Holds a supply wire in a push-wire terminal and lets it go when a button is pressed.

- Wires: 0.5 to 2.5 mm², pushed in by hand along a brass shelf until they stop on a web, the datum. A 1.5 mm² wire must bear a 40 N pull.
- Pocket: 10.6 mm from shelf to roof, both brass. The chamber ends 15.3 mm from the web and is 7.4 mm wide.
- Release: a plastic blade, 1.2 x 4.4 mm, rises through the shelf, centred 4 mm from the web. Its top rests 1.4 mm above the shelf. It moves 2 mm, must open the clamp by 2.4 mm and is returned by this spring.
- The wire lies 1.8 mm to one side of the blade's middle.
- 40,000 needed each year.

A 40 N pull is more than a light spring can hold by friction, so the clamping edge has to bite. The tip points inward at 55°, and a pull on the wire tightens it.

The spring is formed from stainless strip, 0.4 x 6.7 mm. Its back lies 12.4 mm along the roof. A bow of 1.6 mm inner radius leads to a leg of 10.3 mm that slopes at 32° to the shelf. The long leg keeps the stress down: an estimated 12.6 N on 2.5 mm², with a 12 mm lever and a section modulus of 0.179 mm³, makes 845 MPa.

A notch 1.4 mm wide, open at the tip, takes the blade, which so lifts the leg where the notch begins while the edge beside it stays whole for the wire. The edge, further out, opens more than the blade moves. With a notch from the knee itself, the leg would rise 2 mm there and turn by about 14.6°, which adds 0.34 mm: the edge would open only about 2.34 mm and miss its 2.4 mm by 0.06 mm. So the notch begins 0.3 mm past the knee, where the strip lies 0.18 mm nearer the shelf. The blade then lifts it by 2.18 mm and turns it by about 15.5°, which adds 0.29 mm: the edge opens about 2.47 mm. At rest the blade holds the edge about 0.2 mm off the shelf, which does no harm, as the thinnest wire measures 0.8 mm. Release takes about 19 N and 1170 MPa, hence strip of 1700 MPa grade.

The part in OpenSCAD (millimetres):

```openscad
// Single spring, drawn upside down: its back lies on the roof at z = 0, and z runs toward the shelf. x = 0 is 0.7 mm from the web.

$fn = 96;

PLAY = 0.2;
BLADE_T = 1.2;
STRIP_W = 6.7;
SLOT_W = BLADE_T + PLAY;
BAR_R = 0.7;
STOP_Y = 4;
LEAF_T = 0.4;
LEAF_R = 1.6;
LEAF_ANGLE = 32;
TIP_ANGLE = 55;
TIP_L = 1.2;
NOTCH_START = 0.3;
SINGLE_BACK = 12.4;
SINGLE_LEG = 10.3;
BOW_R = LEAF_R + LEAF_T;
HEEL_Y = STOP_Y - BAR_R;
KNEE_H = TIP_L * sin(TIP_ANGLE) + LEAF_R * (cos(LEAF_ANGLE) - cos(TIP_ANGLE));
KNEE_Y = SINGLE_BACK - HEEL_Y + BOW_R * sin(LEAF_ANGLE) - SINGLE_LEG * cos(LEAF_ANGLE);
SINGLE_H = BOW_R * (1 + cos(LEAF_ANGLE)) + SINGLE_LEG * sin(LEAF_ANGLE) + KNEE_H;


// Unit vector to the left of a heading.
function left(way) = [-sin(way), cos(way)];

// Points along one side of a strip, at a distance to the left of its centre line.
function side(runs, radius, distance, at, way = 0, i = 0) =
    i == len(runs) ? [] :
    let (
        bend = runs[i][1],
        turn = sign(bend),
        steps = ceil(abs(bend) / 360 * $fn),
        centre = at + runs[i][0] * [cos(way), sin(way)] + turn * radius * left(way)
    )
    concat(
        [for (k = [0 : steps]) centre + (distance - turn * radius) * left(way + bend * k / max(steps, 1))],
        side(runs, radius, distance, centre - turn * radius * left(way + bend), way + bend, i + 1)
    );

// A strip that starts along x, on z = 0. runs: each straight length, and the bend after it.
module bent_strip(runs, thickness, radius) {
    start = [0, thickness / 2];
    lower = side(runs, radius + thickness / 2, -thickness / 2, start);
    upper = side(runs, radius + thickness / 2, thickness / 2, start);
    rotate([90, 0, 0])
        linear_extrude(STRIP_W, center = true)
            polygon(concat(
                [[0, 0]],
                lower,
                [for (i = [len(upper) - 1 : -1 : 0]) upper[i]],
                [[0, thickness]]
            ));
}

// Back, bow, leg, knee and tip of a clamp spring. The tip points inward, so that a pull tightens it.
function leaf_runs(back, leg) =
    [[back, 180 - LEAF_ANGLE], [leg, LEAF_ANGLE - TIP_ANGLE], [TIP_L, 0]];


difference() {
    bent_strip(leaf_runs(SINGLE_BACK, SINGLE_LEG), LEAF_T, LEAF_R);

    // notch for the blade: begins past the knee, so that the blade lifts the leg further
    translate([HEEL_Y + KNEE_Y, 0, SINGLE_H - KNEE_H])
        rotate([0, LEAF_ANGLE, 0])
            translate([-3 * TIP_L - NOTCH_START, -SLOT_W / 2, -3 * TIP_L / 2])
                cube([3 * TIP_L, SLOT_W, 3 * TIP_L]);
}
```
